Fixed foot of a robot's 1,000 kg lift, 300 a year. Datum: robot's centre (x forward, y left); z = 0 on the pads.

- Rests on twelve 28 mm pads with M6 threads at (±216, ±156), (±149, ±218), (±82, ±156); 8 mm dowels at (±218, 20).
- Carries six upright 64 mm sleeves at (±187, ±187), (-100, 200), (100, -200). Each has a 42 mm spigot, 3 long, and four M5 threads in its foot on a 52 circle. They must stand square and in place.
- Corner sleeves press down with up to 5.1 kN; the other two see 1.9 kN sideways at their tops.
- Wheel motors lie along y at x = 0, from |y| = 105 outward, up to 53 to either side, and sink to z = 5.
- Gearboxes above come down to z = 13.
- With the lift down, its 20 mm screws hang through the corner sleeves to z = 2, and 34 mm stop washers through the other two.
- A camera looks down through the central 116 mm square.
- M5 bracket screws at (±84, ±34), (-136, 74), (-136, 96); M4 posts at (70, 92), (-139, -204), (122, -115).

The pads are close to the sleeves, so a flat plate is enough: 8 mm S355, laser-cut. A corner sleeve's axis is 42 and 49 mm from its two nearest pads, and its rim overlaps one of them, so the 5.1 kN goes almost straight down. The other two have pads within 53 mm.

The motors sink below the plate's top, so it is cut away at x = ±62 from |y| = 92 outward, which leaves an H. The middle is open for the camera, and two windows of 96 x 104 take off 1.2 kg.

Position matters more than strength. Six 42 mm seats, the dowel's hole and a slot for the second dowel are milled in one set-up, so the sleeves are true to each other and to the chassis. The slot takes up any error in the dowels' spacing. The sleeves' screws are countersunk from below, where only the pads' height is free. At the sleeves at (-100, 200) and (100, -200) the four holes are turned by 45° on their circle, and the round sleeves turn with them. Placed like the corner sleeves' holes, the outermost would lie 6 mm from the plate's edge; its countersink is 11.2 mm wide, so only 0.4 mm would be left and the broken edge would run into it. Turned, they leave 8 mm. Edges are broken by 0.5 mm for hands and cables.

The model, in CadQuery:

```python
"""Lift base."""

import math
import cadquery as cq

CAMERA_ROOM = 116
MODULE = 3
RING_TEETH = 136
GEAR_TEETH = 40
SCREW_R = MODULE * (RING_TEETH + GEAR_TEETH) / 2
SCREW_ANGLES = (45, 135, 225, 315)
SCREW_XY = SCREW_R * math.cos(math.radians(45))
GUIDES_AT = [(-100, 200), (100, -200)]
BASE_T, BASE_HALF, BASE_WAIST = 8, 232, 62
BASE_BOLTS = [(a * x, b * y) for x, y in ((216, 156), (149, 218), (82, 156)) for a in (1, -1) for b in (1, -1)]
BASE_DOWELS = [(218, 20), (-218, 20)]
DOWEL_FIT = 8.03
DOWEL_SLOT = 11
SPIGOT_D = 42
SLEEVE_PCD = 52
CAMERA_FOOT_X = 84
CAMERA_HALF = 48
SENSOR_X = -158
SENSOR_Y = 85
SENSOR_FOOT = 22
SENSOR_PITCH = 22
CABLE_POSTS = [(70, 92), (-139, -204), (122, -115)]
SIDES = (1, -1)
CLEAR = {3: 3.4, 4: 4.5, 5: 5.5, 6: 6.6, 8: 9, 10: 11}  # ISO 273
LEAD_IN = 0.5
EDGE_BREAK = 0.5
SUNK_HEAD = 2.24  # ISO 10642, times the thread's size


def polar(r, degrees, about=(0, 0)):
    return about[0] + r * math.cos(math.radians(degrees)), about[1] + r * math.sin(math.radians(degrees))


def circle_of(pcd, count, start=0, about=(0, 0)):
    return [polar(pcd / 2, start + 360 * k / count, about) for k in range(count)]


def corners(dx, dy, about=(0, 0)):
    """The places dx and dy to either side of a point: four, or two where one of them is 0."""
    return list(dict.fromkeys((about[0] + a * dx, about[1] + b * dy) for a in SIDES for b in SIDES))


SCREWS_AT = [polar(SCREW_R, a) for a in SCREW_ANGLES]
SLEEVES_AT = SCREWS_AT + GUIDES_AT
SLEEVE_HOLES = circle_of(SLEEVE_PCD, 4)
GUIDE_SLEEVE_HOLES = circle_of(SLEEVE_PCD, 4, 45)  # turned, so that their countersinks stay 8 inside the plate's edge
CAMERA_FOOT_HOLES = corners(CAMERA_FOOT_X, CAMERA_HALF - 14)
SENSOR_FOOT_HOLES = corners(0, SENSOR_PITCH / 2, (SENSOR_X + SENSOR_FOOT, SENSOR_Y))


def rounded_plate(width, height, radius):
    return cq.Workplane("XY").box(width, height, BASE_T, centered=(True, True, False)).edges("|Z").fillet(radius)


# A square whose corners are rounded about the four lift screws
part = rounded_plate(2 * BASE_HALF, 2 * BASE_HALF, BASE_HALF - SCREW_XY)

motor_room = rounded_plate(2 * BASE_WAIST, 2 * (BASE_HALF - 92), 15)  # the wheel motors
for x, y in corners(0, BASE_HALF):
    part = part.cut(motor_room.translate((x, y, 0)))

part = part.cut(rounded_plate(CAMERA_ROOM, CAMERA_ROOM, 10))

window = rounded_plate(96, 104, 15)
for x, y in corners(152, 0):
    part = part.cut(window.translate((x, y, 0)))

# The outline and the large openings are chamfered on both sides
part = part.faces("|Z").edges().chamfer(EDGE_BREAK)

part = (
    part.faces(">Z")
    .workplane(origin=(0, 0, 0))
    .pushPoints(BASE_BOLTS)
    .hole(CLEAR[6])
    .pushPoints(CABLE_POSTS)
    .hole(4)
    .pushPoints(BASE_DOWELS[:1])
    .hole(DOWEL_FIT)
    .pushPoints(BASE_DOWELS[1:])
    .slot2D(DOWEL_SLOT, DOWEL_FIT)
    .cutThruAll()
    .pushPoints(CAMERA_FOOT_HOLES + SENSOR_FOOT_HOLES)
    .hole(5)
    # Seats with a lead-in
    .pushPoints(SLEEVES_AT)
    .cskHole(SPIGOT_D, SPIGOT_D + 2 * LEAD_IN, 90)
)

# The sleeves' screws are countersunk from below, where y runs the other way
sleeve_screws = [
    (x + u, -(y + v))
    for spots, pattern in ((SCREWS_AT, SLEEVE_HOLES), (GUIDES_AT, GUIDE_SLEEVE_HOLES))
    for x, y in spots
    for u, v in pattern
]
result = (
    part.faces("<Z")
    .workplane(origin=(0, 0, 0))
    .pushPoints(sleeve_screws)
    .cskHole(CLEAR[5], SUNK_HEAD * 5, 90)
)
```
